- End wall of the hood over a laser cutter's gantry. It carries the hood on the gantry's bracket and gives access to the mirrors and motor inside.
- Datum: the hood's middle line and the roof's inner face; heights run downward.
- Hood inside: 482.6 mm wide, upper corner radius 10.8 mm.
- Bracket: M5 nuts at -222.5 and +79.5 mm, 291.8 mm down; its underside is 318.8 mm down.
- A channel that carries the lids, 39 wide x 30 deep, ends on this wall under the roof, centred at +34.5 mm.
- A removable hatch covers 227 mm each side, down to 223.8 mm. It takes 4.2 mm tapping screws at ±216, 37.8 mm down, and ±101, 213.8 mm down.
- Load: half of a 33 kg hood, and a person leaning with 300 N.
- 300 a year.

The wall has to be stiff at its edges and open in the middle. It is a flat DC01 plate, 2 mm thick, laser cut and welded inside the hood's folded sheet, whose corner radius it follows.

The access window is 398 mm wide and 171 mm high, enough for a hand with a tool. The hatch overlaps it by 28 mm at the sides and below, and that margin holds the four 3.2 mm pilot holes. The thicker sheet also gives the tapping screws more thread than the hood's skin would.

Above the window a 25 mm strip remains. The lids' channel is welded to it, so the lids' weight reaches this wall directly.

Two 5.5 mm holes take the M5 screws into the bracket. With the person at the + edge, the screw there takes 165 x 222.5/302 + 300 x 464/302, about 580 N, which friction under 5 kN of clamp force holds. The lower edge ends level with the bracket's underside, and its corners are rounded to 4 mm.

CAD program (build123d, mm):

```python
"""Hood end. x = 0 is the hood's middle line; z runs up from the floor, and the roof's inner face lies at z = 1168.8."""

import math
from build123d import *

X, Y, Z = Vector(1, 0, 0), Vector(0, 1, 0), Vector(0, 0, 1)
SIDES = (-1, 1)
CLEAR = {3: 3.4, 4: 4.5, 5: 5.5, 6: 6.6, 8: 9, 10: 11}
PILOT = 3.2  # for 4.2 tapping screws
THIN = 1.2
STIFF = 2
HOOD_REAR = -1205
HOOD_FRONT = -720
HOOD_TOP = 1170
HOOD_ROUND = 12
HOOD_END_UNDER = 850
HATCH_HALF = 227
HATCH_UNDER = 945
HATCH_LAP = 28
HATCH_FACE_SCREWS = [(i * u, z) for i in SIDES for u, z in ((216, 1131), (101, 955))]
HOOD_SCREW_X = (-222.5, 79.5)
HOOD_SCREW_Z = 877
PLANES = {"x": Plane.YZ, "y": Plane.XZ, "z": Plane.XY}  # outlines are (y, z), (x, z) and (x, y)
AXES = {"x": X, "y": Y, "z": Z}
CUT = Mode.SUBTRACT
FROM_BASE = (Align.CENTER, Align.CENTER, Align.MIN)


def section_plane(axis, at):
    plane = PLANES[axis]
    return Plane(origin=AXES[axis] * at, x_dir=plane.x_dir, z_dir=plane.z_dir)


def outline(corners, plane=Plane.XY):
    """A sketch through corners (u, v) or (u, v, radius)."""
    ends = []
    for before, corner, after in zip(corners[-1:] + corners[:-1], corners, corners[1:] + corners[:1]):
        p, radius = Vector(*corner[:2]), corner[2] if len(corner) > 2 else 0
        a, b = (Vector(*before[:2]) - p).normalized(), (Vector(*after[:2]) - p).normalized()
        half = math.radians(a.get_angle(b)) / 2
        run = radius / math.tan(half) if radius else 0
        ends.append((p + a * run, p + (a + b).normalized() * (radius / math.sin(half) - radius) if radius else None, p + b * run))
    with BuildSketch(plane) as sketch:
        with BuildLine():
            for (start, middle, end), following in zip(ends, ends[1:] + ends[:1]):
                if middle is not None:
                    ThreePointArc(start, middle, end)
                if (following[0] - end).length > 1e-6:
                    Line(end, following[0])
        make_face()
    return sketch.sketch


def rectangle(u0, u1, v0, v1, radius=0):
    return [(u0, v0, radius), (u1, v0, radius), (u1, v1, radius), (u0, v1, radius)]


def plate(axis, corners, a, b, mode=Mode.ADD):
    """An outline extruded along the axis from a to b."""
    extrude(outline(corners, section_plane(axis, min(a, b))), abs(b - a), dir=AXES[axis], mode=mode)


def rods(points, along, d, length, mode=Mode.ADD):
    with Locations(*[Plane(origin=p, z_dir=along) for p in points]):
        Cylinder(d / 2, length, align=FROM_BASE, mode=mode)


def holes(points, along, d, depth):
    rods(points, along, d, depth, CUT)


HOOD_W = (HOOD_FRONT - HOOD_REAR) / 2

half, hatch, top = HOOD_W - THIN, HATCH_HALF - HATCH_LAP, HOOD_TOP - THIN
with BuildPart() as end:
    plate("y", [(-half, HOOD_END_UNDER, 4), (half, HOOD_END_UNDER, 4), (half, top, HOOD_ROUND - THIN), (-half, top, HOOD_ROUND - THIN)], -STIFF / 2, STIFF / 2)
    plate("y", rectangle(-hatch, hatch, HATCH_UNDER + HATCH_LAP, top - 25, 10), -STIFF, STIFF, CUT)
    holes([(u, -STIFF, z) for u, z in HATCH_FACE_SCREWS], Y, PILOT, 2 * STIFF)
    holes([(u, -STIFF, HOOD_SCREW_Z) for u in HOOD_SCREW_X], Y, CLEAR[5], 2 * STIFF)

result = end.part
```
